Three of these rods hold together the side plates of a removable noodle cutter. The plates are 1.2 mm thick with 5.2 mm holes, and their inner faces must stand 75.3 mm either side of the middle. M5 nuts, 4.7 mm high, go on outside them, under covers that leave room to 89.2 mm from the middle.

Two of the rods also hang the cutter on its machine. They slide down into fork slots 7.2 mm wide with round floors of 3.5 mm radius, in steel brackets that lie from 73 to 75 mm from the middle. Cranking can load a hanging rod with about 400 N, nearly all at one bracket. All three should be the same part: 300,000 a year.

The fork slots settle the diameter: 7 mm bar fills the round floor and slides with 0.2 mm of play. The rod is turned from C45 and nickel plated, since it rubs in the brackets each time the cutter is hung.

Shoulders 150.6 mm apart set the distance between the plates when the nuts are tight, so no spacers are needed. Both ends are turned down to M5 and reach 83 mm from the middle. That leaves 1.8 mm beyond the nut, well inside the cover. The rod is the same from either end, so it cannot go in the wrong way round.

The bracket's middle is only 1.3 mm from the shoulder. At the thread's 4.1 mm core, 400 N x 1.3 mm gives about 77 MPa, which C45 bears easily.

The model, in CadQuery:

```python
"""Cutter rod."""

import cadquery as cq

HALF = 75
CUT_HALF = HALF + 0.3
CUT_ROD_BAR = 7
CUT_ROD_D = 5
CUT_ROD_END = 83

bar = CUT_ROD_BAR
half = CUT_HALF
thread = CUT_ROD_D
start = -CUT_ROD_END
end = CUT_ROD_END

r, c = thread / 2, 0.5

result = (
    cq.Workplane("XZ")
    .polyline([
        (0, start), (r - c, start), (r, start + c), (r, -half),
        (bar / 2, -half), (bar / 2, half),
        (r, half), (r, end - c), (r - c, end), (0, end),
    ])
    .close()
    .revolve(360, (0, 0, 0), (0, 1, 0))
)
```
